A robot's elbow turns between two prongs and carries the drive that rolls the forearm. Datum: the elbow's cross axis, at the middle between the prongs, whose inner faces are 73 mm to each side.

- Left: a reducer's 90 mm ring, seated 47 mm out, with twelve M3 screws on an 84 mm circle. It passes 113 N m at peak.
- Right: a ball bearing and a seal, both 52 mm outside, from 58 mm outwards. Cables enter through them.
- The forearm's axis points forward, 35 mm above. Its reducer has a 60 mm spigot that ends 54.5 mm ahead, with eight M3 screws on a 54 mm circle. Behind it a 1 mm washer holds two bearings in their seat, 37 mm outside and 14 mm long together.
- An 86 mm neck turns in the front opening.
- A motor, 40 mm square and 74 mm long, lies 52 mm below that axis, its face 19.5 mm ahead. A 3 mm plate in front of that face carries it on two M4 screws, put in from behind: one 29 mm right of the motor's axis and 15 mm above it, one 29 mm left and 15 mm below.
- From the right, a key must reach the set screw of the belt pulley on the forearm's axis, 28.5 mm ahead.
- Rear: a cap, 52 mm behind the datum, on four M4 screws, 46 mm to each side, 56 mm above and 36 mm below.
- Left: a stop pin with an M8 stud, 62 mm ahead, 10 mm above and seated 58.5 mm out. It meets lugs on the left prong at both ends of the elbow's swing.
- Inside: a cable post, two tie mounts and an earth ring, each on an M4 thread.
- Washed down. 400 a year.

Two reducers, a motor and the cables meet here, so the housing is a hollow box grown together with a cross drum. A356 is sand cast with walls of 5 mm, parted on the middle plane. The core lies in prints at both ends, because the box is open front and rear.

The motor is longer than the space behind its face, so the rear is left open for a cap. That opening also lets a fitter reach the belt and plugs.

The drum is faced to 144 mm, which leaves 1 mm to each prong. Its left end is bored 90 mm for the reducer: 113 N m on twelve screws at 42 mm radius is 224 N each, which their clamping carries by friction. Its right end is bored 52 mm for bearing and seal.

In front, an 87 mm bore clears the neck by 0.5 mm. Reducer spigot and bearing seat are bored from the same side, so they share one axis. The wall that holds the bearings is 16 mm thick.

The model, in CadQuery:

```python
"""Elbow housing. J3 is the cross axis, J4 the forearm's."""

import math
import cadquery as cq

OFFSET = 35
UP, LEFT, RIGHT, FRONT, REAR = (0, 0, 1), (0, -1, 0), (0, 1, 0), (-1, 0, 0), (1, 0, 0)
WALL = 5
STOCK = 2
RIDGE = 3
DRAFT = 1.5
LEAD_IN = 0.5
SEAT_PRESS = 0.01
PITCH = {3: 0.5, 4: 0.7, 5: 0.8, 6: 1, 8: 1.25, 10: 1.5, 12: 1.75, 16: 1.5}
CLEAR = {3: 3.4, 4: 4.5, 5: 5.5, 6: 6.6, 8: 9, 10: 11, 12: 13.5}  # ISO 273 medium
SECTIONS = 40
ELBOW_ROWS = [
    (-92.5, OFFSET, 90, 51.5, 52, 14, 13, 2, 0, 0),
    (-50, 35.5, 90, 53, 57, 13, 12, 2.5, 0, 0),
    (-28, 32, 90, 57, 58, 12, 11, 2.5, 0, 0),
    (2, 20, 90, 69, 58, 12, 11, 2.5, 0, 0),
    (36, 19.5, 90, 69, 58, 12, 11, 2.5, 0, 0),
    (55.5, 14, 90, 62.5, 57.5, 13, 12, 2.5, 0, 0)]
J3_POST = (-4.5, 51, 9)
J3_SEAT = -47
J3_BEARING = 58
BUFFER = (-62, 10)
BUFFER_SEAT = -58.5
ELBOW_FRONT, ELBOW_REAR, ELBOW_R, ELBOW_HALF = -89, 52, 51, 72
J4_SEAT, J4_WALL, J4_MOTOR, J4_BELT_X, NECK_D = -81, -37.5, -19.5, -28.5, 86  # along x
CAP_SCREWS = [(y, z) for y in (-46, 46) for z in (-36, 56)]
PLATE_SLOTS, PLATE_T = [(15, 29), (-15, -29)], 3  # small motor plate

BELT_PITCH = 3
J3_UNIT = {"outer": 90, "outer_pcd": 84, "count": 12}
J4_UNIT = {"ring": 60, "length": 26.5, "ring_pcd": 54, "count": 8}
J4_BELT = {"teeth": 67, "driver": 24, "driven": 40}
BEARINGS = {"6805": (25, 37, 7), "6808": (40, 52, 7)}
RETAINER_T = 1


def sin(a):
    return math.sin(math.radians(a))


def cos(a):
    return math.cos(math.radians(a))


def tan(a):
    return math.tan(math.radians(a))


def belt_centres(teeth, driver, driven):
    free = BELT_PITCH * (teeth - (driver + driven) / 2)
    step = BELT_PITCH * (driven - driver) / (2 * math.pi)
    return (free + math.sqrt(free ** 2 - 8 * step ** 2)) / 4


def ahead(at, way, distance):
    return tuple(p + distance * w for p, w in zip(at, way))


def facing(at, way):
    """The plane through at that looks along way."""
    return cq.Plane(origin=at, xDir=RIGHT if way[0] else REAR, normal=way)


def bolt_circle(at, way, pcd, count):
    plane = facing(at, way)
    angles = [360 * k / count for k in range(count)]
    return [plane.toWorldCoords((pcd / 2 * cos(a), pcd / 2 * sin(a), 0)).toTuple() for a in angles]


def rod(at, way, d, length, draft=0):
    if draft:
        return cq.Solid.makeCone(d / 2, d / 2 - length * tan(draft), length, cq.Vector(*at), cq.Vector(*way))
    return cq.Solid.makeCylinder(d / 2, length, cq.Vector(*at), cq.Vector(*way))


def block(x0, x1, y0, y1, z0, z1):
    return cq.Solid.makeBox(x1 - x0, y1 - y0, z1 - z0, cq.Vector(x0, y0, z0))


def blend(before, corner, after, r):
    """Where an arc of radius r in a profile's corner begins and ends."""
    (x, y), ends = corner, []
    back = math.atan2(before[1] - y, before[0] - x)
    on = math.atan2(after[1] - y, after[0] - x)
    reach = r / abs(math.tan((on - back) / 2))
    for a in (back, on):
        ends.append((x + reach * math.cos(a), y + reach * math.sin(a)))
    return ends


def ridged(x0, x1):
    """Cuts the stock on a casting's end faces to a low ridge on the parting, y = 0, for draft."""
    fall = 80 * tan(DRAFT)
    return (
        cq.Workplane("XY")
        .polyline([(x0, 0), (x0 + fall, -80), (x1 - fall, -80), (x1, 0), (x1 - fall, 80), (x0 + fall, 80)])
        .close()
        .extrude(100, both=True)
    )


def bow(p, start, q, end):
    """Poles of the fair curve that leaves p heading start and reaches q heading end."""
    turn, dx, dy = end - start, q[0] - p[0], q[1] - p[1]
    first = last = math.hypot(dx, dy) / 3
    if abs(turn) > 1e-4:
        full = 4 / 3 * tan(turn / 4) / tan(turn / 2) / sin(turn)
        first, last = full * (dx * sin(end) - dy * cos(end)), full * (dy * cos(start) - dx * sin(start))
    return [p, (p[0] + first * cos(start), p[1] + first * sin(start)), (q[0] - last * cos(end), q[1] - last * sin(end)), q]


def outline(row):
    """One section of a limb: crowned front and back, four corners, two sides."""
    x, z, tilt, a, b, deep, wide, crown, belly, crease = row
    lean, bulge = 2 * math.degrees(math.atan(crown / (b - wide))), 2 * math.degrees(math.atan(belly / (a - deep)))
    back = bow((a - crown, wide - b), 90 - lean, (a - crown, b - wide), 90 + lean)
    corner = bow(back[-1], 90 + lean, (a - deep, b - belly), 180 - bulge - crease)
    side = bow(corner[-1], 180 - bulge, (deep - a, b - belly), 180 + bulge)
    curves = [[(u, -v) for u, v in corner[::-1]], back, corner, side]

    def place(u, v):
        return cq.Vector(x + u * cos(tilt), v, z + u * sin(tilt))

    return cq.Wire.assembleEdges(
        [cq.Edge.makeBezier([place(s * u, s * v) for u, v in c]) for s in (1, -1) for c in curves])


def evenly(rows):
    """Rows at even steps, on curves that pass through the given ones and never overshoot them."""
    steps = [math.hypot(b[0] - a[0], b[1] - a[1], b[4] - a[4]) for a, b in zip(rows, rows[1:])]
    rates = [[(v - u) / h for u, v in zip(a, b)] for a, b, h in zip(rows, rows[1:], steps)]
    slopes = [rates[0], *([2 * p * q / (p + q) if p * q > 0 else 0 for p, q in zip(a, b)] for a, b in zip(rates, rates[1:])), rates[-1]]
    out = []
    for i in range(SECTIONS + 1):
        s, k = i * sum(steps) / SECTIONS, 0
        while k < len(steps) - 1 and s > steps[k]:
            s, k = s - steps[k], k + 1
        t, h = s / steps[k], steps[k]
        out.append([(1 + 2 * t) * (1 - t) ** 2 * a + t * (1 - t) ** 2 * h * p + t * t * (3 - 2 * t) * b + t * t * (t - 1) * h * q
                    for a, b, p, q in zip(rows[k], rows[k + 1], slopes[k], slopes[k + 1])])
    return out


def limb(rows, wall=0):
    """The body through the rows, or with a wall the room inside it."""
    inner = []
    for k, (x, z, tilt, a, b, deep, wide, *rest) in enumerate(rows):
        low, high = rows[max(k - 1, 0)], rows[min(k + 1, len(rows) - 1)]
        flare = (high[4] - low[4]) / math.dist(low[:2], high[:2])
        inner.append((x, z, tilt, a - wall, b - wall * math.hypot(1, flare), deep - 0.7 * wall, wide - 0.7 * wall, *rest))
    return cq.Workplane(obj=cq.Solid.makeLoft([outline(row) for row in evenly(inner)]))


def turned(profile, spots, way):
    """A tool with corners (radius, height), set at each of spots; way points out of the metal."""
    tool = cq.Workplane("XZ").polyline(profile).close().revolve(360, (0, 0, 0), (0, 1, 0)).val()
    return [tool.moved(cq.Location(facing(spot, way))) for spot in spots]


def sunk(seats, way, d, above):
    """Counterbores down to the given seats."""
    return [rod(seat, way, d, above) for seat in seats]


def bored(at, way, d, depth):
    """A fine-bored seat with a lead-in."""
    r = d / 2
    return turned([(0, 0), (r + LEAD_IN, 0), (r, -LEAD_IN), (r, -depth), (0, -depth)], [at], way)


def zero_mark(spot, way):
    """One of two like dimples that stand side by side when the axis is at zero"""
    return turned([(0, 0), (1, 0), (1, -1.1), (0, -1.1 - tan(31))], [ahead(spot, way, 1)], way)


def drill_point(d, depth):
    return [(d / 2, -depth), (0, -depth - d / 2 * tan(20))]


def drilled(spots, way, d, depth):
    return turned([(0, 0), (d / 2, 0), *drill_point(d, depth + 0.5)], spots, way)


def tapped(spots, way, m, depth, through=False):
    core, thread = m - PITCH[m], depth + 2 * PITCH[m] * through
    return turned(
        [(0, 0), (m / 2, 0), (m / 2, -thread), (core / 2, -thread), *drill_point(core, thread + 2 * PITCH[m])],
        spots, way)


def on_j4(x):
    return x, 0, OFFSET


J4_RING = J4_SEAT + J4_UNIT["length"] + RETAINER_T
J4_PLATE_SCREWS = [(J4_MOTOR - PLATE_T, y, OFFSET - belt_centres(**J4_BELT) + x) for x, y in PLATE_SLOTS]
ELBOW_TIE, NECK_TIE, ELBOW_EARTH = (-14, 39.5, 40), (-14, -29, 58), (-32, 31, 58)
J4_ACCESS = (J4_BELT_X, 56.5, OFFSET)  # to the set screw of J4's pulley, behind the right prong


def elbow_window(x0, x1):
    corners = (
        cq.Workplane("YZ", origin=(x0, 0, 0))
        .pushPoints([(y + math.copysign(6, y), z + math.copysign(6, z)) for y, z in CAP_SCREWS])
        .rect(24, 24)
        .extrude(x1 - x0)
        .edges("|X")
        .fillet(6)
    )
    return (
        cq.Workplane("YZ", origin=(x0, 0, 0))
        .center(0, 12.5)
        .rect(99, 108)
        .extrude(x1 - x0)
        .edges("|X")
        .fillet(8)
        .cut(corners)
    )


def elbow_outer():
    end = ELBOW_HALF + STOCK
    middle, shoulder, neck, tip = (ELBOW_R + 0.6, 0), (ELBOW_R - 0.6, 52), (36, 66), (35, end)
    shoulder_start, shoulder_end = blend(middle, shoulder, neck, 8)
    neck_start, neck_end = blend(shoulder, neck, tip, 4)
    drum = (
        cq.Workplane(cq.Plane(origin=(0, 0, 0), xDir=UP, normal=FRONT))
        .moveTo(0, -end)
        .lineTo(ELBOW_R - 1, -end)
        .lineTo(*middle)
        .lineTo(*shoulder_start)
        .tangentArcPoint(shoulder_end, relative=False)
        .lineTo(*neck_start)
        .tangentArcPoint(neck_end, relative=False)
        .lineTo(*tip)
        .lineTo(0, end)
        .close()
        .revolve(360, (0, 0, 0), (0, 1, 0))
    )
    return (
        limb(ELBOW_ROWS)
        .intersect(ridged(ELBOW_FRONT - RIDGE, ELBOW_REAR + RIDGE))
        .union(drum)
        .union(rod((BUFFER[0], -48, BUFFER[1]), LEFT, 20, 12, 5))
    )


def elbow_room():
    room = (
        limb(ELBOW_ROWS, WALL)
        .union(rod((0, -44, 0), RIGHT, 2 * (ELBOW_R - WALL) - 0.6, 90))
        .intersect(block(J4_WALL + 1.5, ELBOW_REAR - 12, -80, 80, -80, 120))
        .union(elbow_window(ELBOW_REAR - 14, ELBOW_REAR + RIDGE))
        .cut(rod((0, J3_SEAT + 10, 0), LEFT, 2 * ELBOW_R - 4, 40))  # J3 wall
        .cut(rod((0, J3_BEARING - 6, 0), RIGHT, 62, 30))  # bearing hub
    )
    for spot in J4_PLATE_SCREWS:
        room = room.cut(rod(ahead(spot, REAR, 1.5), FRONT, 11, 24))
    for spot in (NECK_TIE, ELBOW_EARTH):
        room = room.cut(rod(ahead(spot, REAR, 1.5), FRONT, 12, 25))

    tie_lug = (
        cq.Workplane("XY", origin=(ELBOW_TIE[0] + 1.5 - 15, ELBOW_TIE[1] + 8.5, ELBOW_TIE[2]))
        .box(30, 30, 13)
        .edges("|X")
        .fillet(6)
    )
    # It reaches in to the axis, under a harness post.
    post_lug = (
        cq.Workplane("XY", origin=(J3_POST[0] - 15, J3_POST[1] + 3 - 13 / 2, J3_POST[2]))
        .box(42, 13, 12)
        .edges("|Y")
        .fillet(5.5)
    )
    neck = (
        cq.Workplane("XZ", origin=on_j4(0))
        .polyline([
            (J4_WALL + 2, 0), (J4_WALL + 2, 14), (J4_RING - STOCK, 14), (J4_RING - STOCK, J4_UNIT["ring"] / 2 - STOCK),
            (J4_RING - STOCK - 3, J4_UNIT["ring"] / 2 - STOCK), (J4_RING - STOCK - 3, NECK_D / 2 - 1.5),
            (ELBOW_FRONT - RIDGE, NECK_D / 2 - 1.5), (ELBOW_FRONT - RIDGE, 0)])
        .close()
        .revolve(360, (0, 0, 0), (1, 0, 0))
    )
    return room.cut(tie_lug).cut(rod(J4_ACCESS, LEFT, 14, 23.5)).cut(post_lug).union(neck)


def elbow_recess():
    """The J3 reducer's pocket, as cast."""
    return rod((0, -ELBOW_HALF - STOCK, 0), RIGHT, J3_UNIT["outer"] - 3, ELBOW_HALF + J3_SEAT, 2.5)


BUFFER_SPOT = (BUFFER[0], BUFFER_SEAT, BUFFER[1])
ELBOW_CUTS = [
    # cap face and screws
    block(ELBOW_REAR, ELBOW_REAR + STOCK + 2, -60, 60, 16 - 70, 16 + 70),
    *tapped([(ELBOW_REAR, y, z) for y, z in CAP_SCREWS], REAR, 4, 8),
    # J4 screw face
    *sunk([on_j4(J4_WALL)], REAR, 62, 2),
    # motor plate seats and screws
    *sunk(J4_PLATE_SCREWS, REAR, 16, 2),
    *tapped(J4_PLATE_SCREWS, REAR, 4, 8.5),
    # tie mounts and earth
    *sunk([ELBOW_TIE, NECK_TIE, ELBOW_EARTH], REAR, 15, 2),
    *tapped([ELBOW_TIE, NECK_TIE], REAR, 4, 7),
    *tapped([ELBOW_EARTH], REAR, 4, 10),
    # front face
    block(ELBOW_FRONT - STOCK - 2, ELBOW_FRONT, -55, 55, OFFSET - 55, OFFSET + 55),
    # neck bore
    *bored(on_j4(ELBOW_FRONT), FRONT, NECK_D + 1, J4_RING - 3 - ELBOW_FRONT),
    # J4 ring gear pilot
    *bored(on_j4(J4_RING - 3), FRONT, J4_UNIT["ring"], 3),
    # J4 input bearings
    *bored(on_j4(J4_RING), FRONT, BEARINGS["6805"][1] - SEAT_PRESS, 14),
    # J4 shaft way
    *sunk([on_j4(J4_RING + 14 + 4)], FRONT, 33, 4),
    # J4 ring gear screws
    *drilled(bolt_circle(on_j4(J4_RING), FRONT, J4_UNIT["ring_pcd"], J4_UNIT["count"]), FRONT, CLEAR[3], J4_WALL - J4_RING),
    # left drum end
    *sunk([(0, -ELBOW_HALF, 0)], LEFT, 2 * ELBOW_R + 4, 3),
    # J3 reducer seat and screws
    *bored((0, -ELBOW_HALF, 0), LEFT, J3_UNIT["outer"], ELBOW_HALF + J3_SEAT),
    *tapped(bolt_circle((0, J3_SEAT, 0), LEFT, J3_UNIT["outer_pcd"], J3_UNIT["count"]), LEFT, 3, 6),
    # buffer seat and screw
    *sunk([BUFFER_SPOT], LEFT, 20, 2),
    *tapped([BUFFER_SPOT], LEFT, 8, 13),
    # right drum end
    *sunk([(0, ELBOW_HALF, 0)], RIGHT, 76, 3),
    # J3 bearing and seal
    *bored((0, ELBOW_HALF, 0), RIGHT, BEARINGS["6808"][1] - SEAT_PRESS, ELBOW_HALF - J3_BEARING),
    # harness way and post
    *sunk([(0, J3_BEARING - 7, 0)], RIGHT, 48, 7),
    *tapped([J3_POST], RIGHT, 4, 10, through=True),
    # access plug, and the way to the J4 pulley's screw
    *sunk([J4_ACCESS], RIGHT, 8, 8),
    *drilled([J4_ACCESS], RIGHT, 5, 25),
    *tapped([J4_ACCESS], RIGHT, 6, 10),
    # J3 and J4 zero marks
    *zero_mark((50.1, -67, 0), REAR),
    *zero_mark((ELBOW_FRONT + 5, 0, 86.9), UP)]

blank = elbow_outer().cut(elbow_recess()).cut(elbow_room())

result = cq.Workplane(obj=blank.val().cut(*ELBOW_CUTS).clean())
```
